This part is the body and measuring face of a bench reference plate. Work and a height gauge stand on its top together.

- **Top:** inside a 25 mm border, at least 230 x 160 mm, flat within 5.1 µm, repeat reading 2.8 µm, Ra 1.6 µm.
- **Limits:** 350 x 260 mm on the bench, 20 kg.
- **Stiffness:** 167 N at the centre may bend it 2.5 µm. A top 1 °C warmer than the underside may bow it 2 µm over the diagonal.
- **Supports:** three adhesive-backed discs, 25 mm across and 4 mm thick, centred at (−88.4, ±66.3) and (88.4, 0) mm from the middle of the underside. They must hold it at least 2.5 mm off the bench, and not creep when it is pushed with 25 N.

Coolant and knocks are daily events; a knock must not raise a burr. Hands lift it. Nothing is clamped on. We need 5,000 a year.

Granite fits the knocks and the coolant: it chips without a burr and does not rust. A solid iron block of this size would weigh about 38 kg; black granite weighs 16 kg.

At 304.8 x 228.6 mm, the top keeps 254.8 x 178.6 mm inside the border. Heat sets the thickness. At 76.2 mm the bow is about 1.4 µm, while 50.8 mm would give 2.1 µm. Bending under 167 N stays below 0.1 µm.

The blank is sawn, then worked wet with diamond tools, and the top is lapped last. That favours a plain box with nothing cut into the top. All twelve edges have a 2.5 mm radius, against chipping and for the hands.

Three flat seats in the underside, 25.5 mm across and 1 mm deep, place the discs within 0.25 mm. Their walls stop creep, and 3 mm of each disc stands proud.

The corners overhang the three discs. About 37 N, less than 4 kg of work, tips a corner beside the single disc, so heavy work belongs over the discs' triangle. The stone hides the discs, so the front long side carries a warning: a plan of the triangle and the words "Outside: at most 3 kg in all". Work and height gauge count together there: 3 kg is 29 N, which tips no corner. The warning is sandblasted before the top is lapped, and filled with white epoxy paint to withstand coolant.

The model, in OpenSCAD:

```openscad
// Plate. Solid stone about its centre; the rounded edges run through and meet in mitres.

$fn = 96;

IN = 25.4;
LENGTH = 12 * IN;
WIDTH = 9 * IN;
THICKNESS = 3 * IN;
EDGE_RADIUS = 2.5;  // on all twelve edges, against chipping
// At most 3 kg in all may stand outside the pads' triangle: a painted warning on the front side, not modelled, says so.
PAD_DIAMETER = 25;
PAD_INSET = 0.21;  // of length and width: a fifth to a quarter
PAD_X = LENGTH * (0.5 - PAD_INSET);
PAD_Y = WIDTH * (0.5 - PAD_INSET);
PAD_PLACES = [[-PAD_X, -PAD_Y], [-PAD_X, PAD_Y], [PAD_X, 0]];
SEAT_DIAMETER = PAD_DIAMETER + 0.5;
SEAT_DEPTH = 1;
eps = 0.01;

module rounded_rectangle(x, y, r) {
    offset(r = r)
        square([x - 2 * r, y - 2 * r], center = true);
}

module block() {
    intersection() {
        // Block with rounded upright corners
        linear_extrude(height = 2 * THICKNESS, center = true)
            rounded_rectangle(LENGTH, WIDTH, EDGE_RADIUS);
        // Long edges
        rotate([90, 0, 90])
            linear_extrude(height = 2 * LENGTH, center = true)
                rounded_rectangle(WIDTH, THICKNESS, EDGE_RADIUS);
        // Short edges
        rotate([90, 0, 0])
            linear_extrude(height = 2 * WIDTH, center = true)
                rounded_rectangle(LENGTH, THICKNESS, EDGE_RADIUS);
    }
}

difference() {
    block();
    // Pad seats
    for (place = PAD_PLACES)
        translate([place[0], place[1], -THICKNESS / 2 - eps])
            cylinder(d = SEAT_DIAMETER, h = SEAT_DEPTH + eps);
}
```
